This is the shelf that carries both monoculars of a helmet binocular; sizes run from the middle of its top front edge. A tilt shaft with 9.92 mm journals crosses it 8 mm down and 8.5 back, with journals 10.9 to 13.5 and 50 to 52.1 mm either side of the middle, and a 2.97 mm guide rod lies on each side 8 down and 19.2 back. Between the journals run carriages of 22.3 mm radius, centred 32.2 down and 25.5 to 38 out; above, a slide with a 60° dovetail way, whose floor is 25.8 wide and 3.5 above the top, moves 27 mm, driven through a 5.1 x 5 mm nut 4.6 above the top. An 11.6 mm thumbwheel on the nut's axis dips 1.2 below the top. Current crosses the shelf too: on each side two 32 x 2 mm contact tracks lie on the bay's ceiling, centred 30.5 out and 15.6 and 19 back, and a bowed wiper lies on top, centred 8 out and 12 back, with end notches that need 1 mm studs 19.2 apart; thin leads join them. The tilt lever sits at the wearer's left end, and its notch needs a stop there, 8.2 mm from the shaft's axis, 32° below the rearward line. Expect 80 N forward, 120 N from a rod on one wall, 104 N on the stop, and damp; drills reach 14 diameters. Build 2,000 a year.

Many features in a light body, 2,000 times a year, call for a moulding. PBT-GF30 keeps its size in damp, which the shaft and dovetail need.

The shelf is 104 x 15.8 x 24 mm with walls near 2 mm. Its bays open downward, so one half of the tool forms them. Two end walls and two partitions carry shaft and rods. Their bores are drilled and reamed in line afterwards, and the dovetail flanks are milled.

A rod's 120 N on 1.7 mm of end wall gives 120/(2.97 × 1.7) = 24 MPa, for short knocks only.

The 3 mm rod bores end 40.9 mm from the outer face. The tilt stop is therefore a peg only 1 mm high: with it the chuck stands 41.9 mm off, just inside 14 diameters. The peg is 3.2 mm across and bears 104/3.2 = 32 MPa.

The arches have 22.4 mm radius, close to the carriages' own. A lug on top takes the nut.

CAD program (CadQuery, mm):

```python
"""Frame. Its origin is the middle of the top front edge; x runs to the wearer's right, y down and z forward.

SHELF_Y and SHELF_Z place that origin in the whole binocular, where FEED_Y, SPAN_WIPERS and RAIL_WIPER_Z are measured.
"""

import math
import cadquery as cq

DRAFT = 0.75
SLOPE = math.tan(math.radians(DRAFT))
SPAN_MIN, SPAN_MAX = 25.5, 38  # travel of one optical axis, from the middle
NUT_L = 5
NUT_SEAT = 5.2
STUD_AT = 9.6
STUD_D = 1
STUD_H = 0.9
TRACK_L = 32
TRACK_W = 2
TRACK_SUNK = 0.2
SPAN_WIPERS, SPAN_TRACK_X, SPAN_TRACK_BACK = (46.3, 49.7), 30.5, 0.3  # z of minus and plus; tilting draws the wipers back
RAIL_WIPER_X = 8
RAIL_WIPER_Z = 53
SHELF_Y, SHELF_Z = -32.2, 65
SHELF_L, SHELF_H, SHELF_D, WALL = 104, 15.8, 24, 2
ARCH_R = 22.4
TICKS = (51, 55, 60, 65, 72)  # eye spans
TICK_L, TICK_DEEP = 2, 0.25
PANEL_W, PANEL_DEEP = 12.4, 0.15
RAIL_ROOT, RAIL_W, RAIL_H, RAIL_ANGLE = 21.7, 25.2, 3.4, 60  # dovetail
RAIL_FLARE = 1 / math.tan(math.radians(RAIL_ANGLE))
RELIEF_W, RELIEF_H = 19.2, 1.7  # hollow between the dovetail's flanks, where two wipers lie
SCOOP_R, SCOOP_DEEP, SCOOP_WALL = 9.3, 1.5, 1.2  # room for the thumbwheel
BAY_MID, BAY_IN, BAY_OUT = 10.9, 13.5, 50  # faces of the journals
RIB_BACK, RIB_CLEAR, RIB_H = 0.2, 0.3, 14.2  # partitions and end walls stand back from the journals
PIVOT_Y, PIVOT_Z, JOURNAL = 8, -8.5, 10  # bores for the tilt shaft
ROD_Z = -19.2
ROD_D = 3
LUG_W, LUG_L, LUG_Z, LUG_TOP, LUG_BORE = 7.6, 6, -16.5, 3.4, 4.2  # holds the nut of the fore-aft screw
LEAD_Z, LEAD_HOLE, RAIL_LEAD_Z = -15.6, 1.8, -18  # way of the leads
PEG_D, PEG_H, PEG_R, PEG_TURN = 3.2, 1, 8.2, 32  # tilt stop; it is low, so that the drill's chuck comes close at the rod's bores
FEED_Y = -36.8


def drafted(x, y, z, width, length, height):
    """A block that stands at (x, y, z) and narrows toward -y."""
    return cq.Workplane("XZ", origin=(x, y, z)).rect(width, length).extrude(height, taper=DRAFT)


def arches():
    return (
        cq.Workplane("XY", origin=(0, -SHELF_Y, 0))
        .rarray(SPAN_MIN + SPAN_MAX, 1, 2, 1)
        .slot2D(SPAN_MAX - SPAN_MIN + 2 * ARCH_R, 2 * ARCH_R)
        .extrude(-SHELF_D)
    )


def frame_moulding():
    half, inside = SHELF_L / 2, SHELF_D - 2 * WALL
    rail = (
        cq.Workplane("XY")
        .polyline([(x * (RAIL_W / 2 + SLOPE * y), y) for x, y in ((-1, 0), (-1, -RAIL_H), (1, -RAIL_H), (1, 0))])
        .close()
        .extrude(-SHELF_D)
    )
    # the back leans by the draft
    back = (
        cq.Workplane("YZ")
        .polyline([(SHELF_H, -SHELF_D), (-SHELF_H, -SHELF_D + 2 * SHELF_H * SLOPE), (-SHELF_H, -SHELF_D)])
        .close()
        .extrude(SHELF_L, both=True)
    )
    frame = (
        cq.Workplane("XY")
        .center(0, SHELF_H / 2)
        .rect(SHELF_L, SHELF_H)
        .extrude(-SHELF_D)
        .cut(arches())
        .union(rail)
        .cut(back)
        .cut(drafted(0, SHELF_H, -SHELF_D / 2, 2 * SHELF_L, inside, SHELF_H - WALL))
    )

    # partitions, end walls, and the belly under the scoop
    lean = SLOPE * RIB_H
    ribs = (
        cq.Workplane("XY", origin=(0, 0, -WALL))
        .polyline([(BAY_MID + RIB_CLEAR - lean, 0), (BAY_IN - RIB_BACK + lean, 0), (BAY_IN - RIB_BACK, RIB_H), (BAY_MID + RIB_CLEAR, RIB_H)])
        .close()
        .polyline([(BAY_OUT + RIB_BACK - lean, 0), (half, 0), (half, RIB_H), (BAY_OUT + RIB_BACK, RIB_H)])
        .close()
        .extrude(-inside)
    )
    belly_x = math.sqrt((SCOOP_R + SCOOP_WALL) ** 2 - (SCOOP_R - SCOOP_DEEP) ** 2)
    belly = (
        cq.Workplane("XY", origin=(0, 0, -WALL))
        .moveTo(-belly_x, 0)
        .threePointArc((0, SCOOP_DEEP + SCOOP_WALL), (belly_x, 0))
        .close()
        .extrude(-inside)
    )
    frame = frame.union(ribs).union(ribs.mirror("YZ")).union(belly)

    scoop = cq.Workplane("XY").center(0, SCOOP_DEEP - SCOOP_R).circle(SCOOP_R).extrude(-SHELF_D)
    relief = cq.Workplane("XY").center(0, -RELIEF_H - RAIL_H / 2).rect(RELIEF_W, RAIL_H).extrude(-SHELF_D)
    frame = frame.cut(scoop).cut(relief)
    frame = frame.union(drafted(0, WALL, LUG_Z, LUG_W + 0.2, LUG_L + 0.15, WALL + SHELF_Y - FEED_Y + LUG_TOP))

    for side in (-1, 1):  # notches and holes for the leads, seats of the tracks, studs of the wipers
        notch = drafted(side * (BAY_MID + BAY_IN) / 2, RIB_H, LEAD_Z, 4, LEAD_HOLE, RIB_H - WALL)
        lead = (
            cq.Workplane("XZ")
            .center(side * RAIL_WIPER_X, RAIL_LEAD_Z)
            .circle(LEAD_HOLE / 2)
            .extrude(1.5 * WALL, both=True)
        )
        tracks = (
            cq.Workplane("XY")
            .pushPoints([(side * SPAN_TRACK_X, WALL, z - SPAN_TRACK_BACK - SHELF_Z) for z in SPAN_WIPERS])
            .box(TRACK_L + 0.2, 2 * TRACK_SUNK, TRACK_W + 0.1)
        )
        studs = (
            cq.Workplane("XZ", origin=(0, -RELIEF_H, 0))
            .pushPoints([(side * RAIL_WIPER_X, RAIL_WIPER_Z - SHELF_Z + z) for z in (-STUD_AT, STUD_AT)])
            .circle(STUD_D / 2)
            .extrude(STUD_H)
        )
        frame = frame.cut(notch).cut(lead).cut(tracks).union(studs)

    turn = math.radians(PEG_TURN)
    peg = (
        cq.Workplane("YZ", origin=(-half, PIVOT_Y, PIVOT_Z))
        .center(PEG_R * math.sin(turn), -PEG_R * math.cos(turn))
        .circle(PEG_D / 2)
        .extrude(-PEG_H)
    )
    panel = cq.Workplane("XY").box(PANEL_W, 2 * SHELF_H, 2 * PANEL_DEEP)
    ticks = (
        cq.Workplane("XZ", origin=(0, -(SHELF_Y + ARCH_R + TICK_L), 0))
        .pushPoints([(side * span / 2, 0) for span in TICKS for side in (-1, 1)])
        .polygon(4, 2 * TICK_DEEP)
        .extrude(-2 * TICK_L)
    )
    return frame.union(peg).cut(panel).cut(ticks)


# dovetail flanks
flank = (
    cq.Workplane("XY")
    .polyline([(RAIL_ROOT / 2, 0), (RAIL_ROOT / 2 + RAIL_FLARE * RAIL_H, -RAIL_H), (RAIL_W, -RAIL_H), (RAIL_W, 0)])
    .close()
    .extrude(-SHELF_D)
)
bores = (
    cq.Workplane("YZ")
    .moveTo(PIVOT_Y, PIVOT_Z)
    .circle(JOURNAL / 2)
    .moveTo(PIVOT_Y, ROD_Z)
    .circle(ROD_D / 2)
    .extrude(SHELF_L / 2, both=True)
)
frame = frame_moulding().cut(flank).cut(flank.mirror("YZ")).cut(bores)
frame = frame.copyWorkplane(
    cq.Workplane("XY", origin=(0, FEED_Y - SHELF_Y, LUG_Z + LUG_L / 2 + 1))
).cboreHole(LUG_BORE, NUT_SEAT, NUT_L + 1)

result = frame
```
